Cover and support for a dispenser's spout. Datum: pump axis at outlet height; z up, spout toward −x.

- Housing: round pad, radius 27.5. Two upright rails, z −15.6 to 8.4, have stems at y ±7.1 to 8.8 and lips at x −30.2 to −32.2, y ±5.9 to 10.1. Post tops at z 12.2.
- Valve stem: 9 mm, upright at x −40. Its lever, underside z 14.2, turns 90° each way and needs end stops. Its lugs span 110° at radii 5.1 to 7.8, 2.2 deep. Its sprung finger grips a 1.8 mm plate edge at radius 8 and needs three clicks. The blade reaches 29.5, its underside rising about 20°.
- Tube: 6 mm, along z 0, bent down at 18 mm radius to x −141. Its nut is 16 across, at x −50 to −62.
- Load: 30 N vertically at the spout, also when a cap is pulled off the tube.
- Removable for service; steam at 121 °C. 20,000 a year.

A long cover that must be light and lift off suits a PP shell, moulded open below with walls of about 1.8 mm. It narrows from 24.4 mm wide at the housing to 10.6 at the spout, as the bending moment falls. Near x −113, where it is only 11 mm deep, 30 N gives 840 N mm on about 85 mm³, or 10 MPa. The weakest place is near x −128.5, where the window over the tube's bend leaves only two side walls, 1.8 mm thick and about 5.5 mm deep: 30 N × 12.5 mm = 375 N mm on 2 × 1.8 × 5.5² / 6 = 18 mm³, or 21 MPa. PP yields near 30 MPa at room temperature, so the arm holds a brief pull, with a margin of only 1.4.

Inner ribs hook behind the rails' lips, and the deck rests on the posts. Two catches snap 0.8 mm under the rails; spreading the walls frees them.

The deck is 1.8 mm thick for the lever's finger. A 290° track, the lugs' 110° plus two quarter turns, stops the lever at both ends, and three notches give the clicks. Round it a dish rises at 16°, less than the blade's underside, so the blade swings clear.

Two 3 mm nibs sit inside the tube's bend, so a cap's pull goes into the arm and not into the tube's joint.

The part in build123d (millimetres):

```python
"""Arm. Origin on the pump's axis at the discharge port. A shell, open below."""

from functools import cache
from math import cos, radians, sin, tan
from build123d import *

DRAFT = 0.5
SLOPE = tan(radians(DRAFT))
PLAY = 0.15  # a side, between mouldings
STANDING = (Align.CENTER, Align.CENTER, Align.MIN)
HANGING = (Align.CENTER, Align.CENTER, Align.MAX)
DRUM_Z = 24.5
DRUM_TOP = 70.5
PORT_Z = 47  # discharge port and vent
PAD_R = 27.5
DRUM_H = DRUM_TOP - DRUM_Z
RAIL_X = (30.2, 32.2)
RAIL_STEM = (7.1, 8.8)
CATCH_H, CATCH_DEPTH, CATCH_L = 3, 0.8, 2.6  # the arm's catches under the rails
ARM_LOW, ARM_DECK, ARM_END, ARM_WALL, SPOUT_X = -18.6, 14, -30.7, 1.8, -141
ARM_ROWS = [(-20, 12.2, 19.5, 12.5, ARM_WALL), (-35, 12.2, 19, 12.5, ARM_WALL), (-50, 12.1, 17.4, 12, ARM_WALL),
            (-65, 11.2, 15, 11, ARM_WALL), (-80, 9.6, 12.1, 9.3, ARM_WALL), (-95, 8, 9.4, 7.7, ARM_WALL),
            (-110, 6.6, 7, 6.3, ARM_WALL), (-125, 5.6, 4.9, 5.2, 1.7), (SPOUT_X, 5.3, 3.5, 5, 2.1)]
ARM_EDGE = [(-47, ARM_LOW), (-61, -15.6), (-70.5, -11.8), (-83.5, -8), (-96.5, -5.9), (-113, -4.4), (-122.5, -5), (-128, -7.5),
            (-133.5, -13.5), (-136, -22), (-136.5, ARM_END)]
WINDOW_EDGE = [(-126, 8), (-126.5, 3), (-128.5, -1), (-134, -5), (-139.5, -11), (-142.5, -16.5), (-145, -17.8), (-150, -18)]
DISH_R, DISH_ANGLE = 15, 16
LEVER_X = -40
SWING = 90
STEM_D = 9
TRACK_R = 8
LUG_ANGLE = 110
DETENT = 0.5
BEND_R = 18
NIB_D, NIB_GAP, NIB_R, NIB_ANGLE = 3, 3, 13.8, 45  # two nibs in the arm snap under the tube's bend
NIB_X, NIB_Z = SPOUT_X + BEND_R - NIB_R * sin(radians(NIB_ANGLE)), NIB_R * cos(radians(NIB_ANGLE)) - BEND_R


def sector(radii, depth, angle):
    """A piece of a ring that hangs from z = 0, centred on +x."""
    with BuildPart() as piece:
        with BuildSketch(Plane.XZ.rotated((0, 0, -angle / 2))):
            with Locations((radii[0], 0)):
                Rectangle(radii[1] - radii[0], depth, align=(Align.MIN, Align.MAX))
        revolve(axis=Axis.Z, revolution_arc=angle)
    return piece.part


def detent(play=0):
    """The vee on the lever's finger, or its notch in the arm."""
    with BuildSketch() as vee:
        with Locations(Location((1 - TRACK_R - DETENT - play, 0), 90)):
            Trapezoid(2, 1, 55, align=(Align.CENTER, Align.MIN))
    return vee.sketch


@cache
def arm_body(depth):
    """The arm's form, run on below its edge: depth 0 is the outside, 1 the inside."""
    low, sections = ARM_END - 3, []
    for x, half, top, crown, wall in ARM_ROWS:
        w, side, rise = half - depth * wall, top - crown, (crown - depth * wall) * 4 / 3
        foot, head = w + SLOPE * (side - low), w - SLOPE * rise
        with BuildLine(Plane.YZ.offset(x)) as section:
            Bezier((w, side), (head, side + rise), (-head, side + rise), (-w, side))
            Polyline((-w, side), (-foot, low), (foot, low), (w, side))
        sections.append(Face(section.wire()))
    deck = ARM_DECK - depth * ARM_WALL
    with BuildPart() as body:
        loft(sections)
        with BuildSketch(Plane.YZ.offset(SPOUT_X)):  # round nose
            Polygon((0, low), (foot, low), (w, side), (0, side), align=None)
        revolve(axis=Axis((SPOUT_X, 0, 0), (0, 0, 1)), revolution_arc=180)
        for z, r in ((deck, DISH_R), (deck + 7, DISH_R + 7 / tan(radians(DISH_ANGLE)))):  # the dish that the lever swings in
            with BuildSketch(Plane.XY.offset(z)):
                with Locations((LEVER_X / 2, 0)):
                    SlotCenterToCenter(-LEVER_X, 2 * r)
        loft(mode=Mode.SUBTRACT)
    return body.part


def arm_trim(shift=0):
    """What is cut from the arm's form: the underside (shift moves it up and outward; 0 for the part itself) with the drum's place, and the window."""
    with BuildPart() as under:
        with BuildSketch(Plane.XZ.shift_origin((-shift, 0, shift))):
            with BuildLine():
                Spline(*ARM_EDGE, tangents=((-1, 0), (-0.03, -1)))
                Polyline(ARM_EDGE[-1], (-200, ARM_END), (-200, -80), (40, -80), (40, ARM_LOW), ARM_EDGE[0])
            make_face()
        extrude(amount=60, both=True)
        r = PAD_R + 0.05
        with Locations((0, 0, DRUM_Z - PORT_Z)):
            Cone(r, r - SLOPE * DRUM_H, DRUM_H, align=STANDING)
    with BuildPart() as window:
        with BuildSketch(Plane.XZ):
            with BuildLine():
                Spline(*WINDOW_EDGE)
                Polyline(WINDOW_EDGE[-1], (WINDOW_EDGE[-1][0], WINDOW_EDGE[0][1]), WINDOW_EDGE[0])
            make_face()
        extrude(amount=20, both=True)
    return under.part, window.part


with BuildPart() as room:
    add(arm_body(1))
    with BuildSketch(Plane.XY.offset(ARM_LOW - 1)):  # ribs that hook behind the drum's rails
        with Locations((PLAY - RAIL_X[0], RAIL_STEM[1] + PLAY)):
            Rectangle(1.3, 4, align=Align.MIN)
        mirror(about=Plane.XZ)
    extrude(amount=ARM_DECK - ARM_LOW + 1, taper=-DRAFT, mode=Mode.SUBTRACT)
with BuildPart() as arm:
    add(arm_body(0))
    for cut in (room.part, *arm_trim()):
        add(cut, mode=Mode.SUBTRACT)
    with Locations((LEVER_X, 0, ARM_DECK)):  # hole for the plug, and the track whose ends stop the lever
        Cylinder(STEM_D / 2 + 0.4, ARM_WALL, align=HANGING, mode=Mode.SUBTRACT)
        add(sector((1, TRACK_R), ARM_WALL, 2 * SWING + LUG_ANGLE), rotation=(0, 0, 180), mode=Mode.SUBTRACT)
    with BuildSketch(Plane.XY.offset(ARM_DECK)):  # notches at return, spout and shut
        with Locations((LEVER_X, 0)), PolarLocations(0, 3, -SWING, 3 * SWING):
            add(detent(0.03))
    extrude(amount=-ARM_WALL, mode=Mode.SUBTRACT)
    with BuildSketch(Plane.YZ.offset(PLAY - RAIL_X[0])):  # catches; spreading the arm's walls frees them
        ledge, tip, wall = ARM_LOW + CATCH_H - 0.1, RAIL_STEM[1] - CATCH_DEPTH, ARM_ROWS[0][1] - 1
        Polygon((tip + 1, ARM_LOW + 0.5), (wall, ARM_LOW + 0.5), (wall, ledge), (tip, ledge), (tip, ledge - 0.6), align=None)
        mirror(about=Plane.YZ)
    extrude(amount=CATCH_L, dir=(1, 0, 0))
    with BuildSketch(Plane.XZ.offset(NIB_GAP / 2)):  # the nibs take the pull when the cap comes off
        with Locations((NIB_X, NIB_Z)):
            Circle(NIB_D / 2)
    mirror(extrude(amount=ARM_ROWS[-1][1] - 1 - NIB_GAP / 2), Plane.XZ)

result = arm.part
```
